Where a robot's wheel axle leaves its bearing block, a cap must hold a bought 28 x 40 x 7 mm lip seal concentric with the axle and keep rain and grit from the bearing. The block's outer face is 84 mm wide and has a 41 mm bore on the axle's line; the bearing lies 3 mm inside that face, and its outer ring already rests on a lip of the block. Four M5 cap screws on a 70 mm circle, at 45° to the vertical, pass through the cap and the block into the reducer behind. The seal runs on a 28 mm sleeve, and the turning wheel hub begins 22 mm outside the block's face. No wheel load reaches the cap, only the clamping of the screws. The yearly need is 200.

The seal must run true to the axle, so everything round hangs on one centre line, and I turn the cap from 6061-T6. A spigot of 40.96 mm enters the block's 41 mm bore. It is 2.5 mm long and so ends 0.5 mm short of the bearing, which keeps the clamping force off it.

The seal presses into a 40 mm bore, 7 mm deep, and stops on a shoulder with a 36 mm hole that the 28 mm sleeve passes freely. Seal and shoulder add up to a flange 10 mm thick. With the 5 mm screw heads on it, 7 mm remain to the hub.

The flange is 82 mm across, which carries the 8.5 mm heads on their 70 mm circle in full and stays within the block's width. The four 5.5 mm holes are drilled in a jig. The cap sits in road spray, so it is anodised.

The part in CadQuery (millimetres):

```python
"""Seal cap."""

import cadquery as cq

FLANGE_PCD = 70
CLEAR = {3: 3.4, 4: 4.5, 5: 5.5, 6: 6.6, 8: 9, 10: 10.5}
LEAD_IN, SLIP = 0.5, 0.04  # chamfer; play of a hub on its shaft, or of a spigot in its bore

BLOCK_LIP_D = 41
CAP_T = 10

# flange, spigot and stepped bore
cap = (
    cq.Workplane("XY")
    .circle(82 / 2)
    .extrude(CAP_T)
    .faces("<Z")
    .workplane()
    .circle((BLOCK_LIP_D - SLIP) / 2)
    .extrude(2.5)
    .faces(">Z")
    .workplane()
    .cboreHole(36, 40, CAP_T - 3)
)

# lead-ins on the end faces, the bore's step and the flange's underside
cap = cap.faces("<Z or >Z").edges().chamfer(LEAD_IN)
cap = cap.edges(cq.selectors.RadiusNthSelector(0)).edges(">Z").chamfer(LEAD_IN)
cap = cap.edges(cq.selectors.RadiusNthSelector(-1)).edges("<Z").chamfer(LEAD_IN)

# flange screws
cap = (
    cap.faces(">Z")
    .workplane(origin=(0, 0, CAP_T))
    .polarArray(FLANGE_PCD / 2, 45, 360, 4)
    .hole(CLEAR[5])
)

result = cap
```
